Four round posts, 20 mm in diameter, hold a conveyor above a robot's 5 mm aluminium deck, and each needs a foot that centres it and steadies it against tipping. The post's lower end stands 5 mm above the deck, over a 9 mm hole through which an M8 screw comes up into the post's thread. A foot may carry 450 N downward, in a dry hall; on one side a folded frame lies on the deck 19 mm from the post's axis, on the other a console 20 mm away, and 4,000 feet are needed a year.

The post's height fixes the foot's floor at 5 mm; what remains to choose is how wide it stands and how it holds the post. Everything is round, so it is turned from 6061 bar and parted off.

The base is 36 mm across, the most that fits beside the frame, with 1 mm to spare. It spreads a tipping post's push over more of the deck than the bare end would. The screw gains nothing by this: it pulls on the post itself, which heels on its own end and still pries over 10 mm. The socket's wall, with 0.2 mm of play, would take hold only after a lean of more than 2°, so the post stands firm only while its screw is tight. As drawn, then, the foot fails to steady the post against tipping. The post must be bonded into the socket with a retaining compound that fills the 0.1 mm all round; post and foot then tip as one, and pry over 18 mm. The 450 N spreads over 950 mm² of deck, which is 0.5 MPa.

A socket 20.2 mm wide and 5 mm deep centres the post, and a small chamfer leads it in. The M8 screw passes through a 9 mm hole in the floor and clamps deck, foot and post together, so the foot needs no fastening of its own.

The upper edge is bevelled from 36 to 30 mm over the top 3 mm.

The model, in CadQuery:

```python
"""Post foot."""

import cadquery as cq

CLEAR = {3: 3.4, 4: 4.5, 5: 5.5, 6: 6.6, 8: 9, 12: 12.5}  # clearance holes, ISO 273 up to M8
LEAD_IN = 0.5
POST_D = 20
FOOT_D = 36
FOOT_H = 10
FOOT_FLOOR = 5


def turned(profile):
    """Revolves a profile of (diameter, z) about z."""
    return (
        cq.Workplane("XZ")
        .polyline([(d / 2, z) for d, z in profile])
        .close()
        .revolve(360, (0, 0), (0, 1))
    )


FOOT_OUT = [(FOOT_D, 0), (FOOT_D, FOOT_H - 3), (FOOT_D - 6, FOOT_H)]
FOOT_IN = [(CLEAR[8], 0), (CLEAR[8], FOOT_FLOOR), (POST_D + 0.2, FOOT_FLOOR), (POST_D + 0.2, FOOT_H - LEAD_IN), (POST_D + 1.2, FOOT_H)]

result = turned(FOOT_OUT + FOOT_IN[::-1])
```
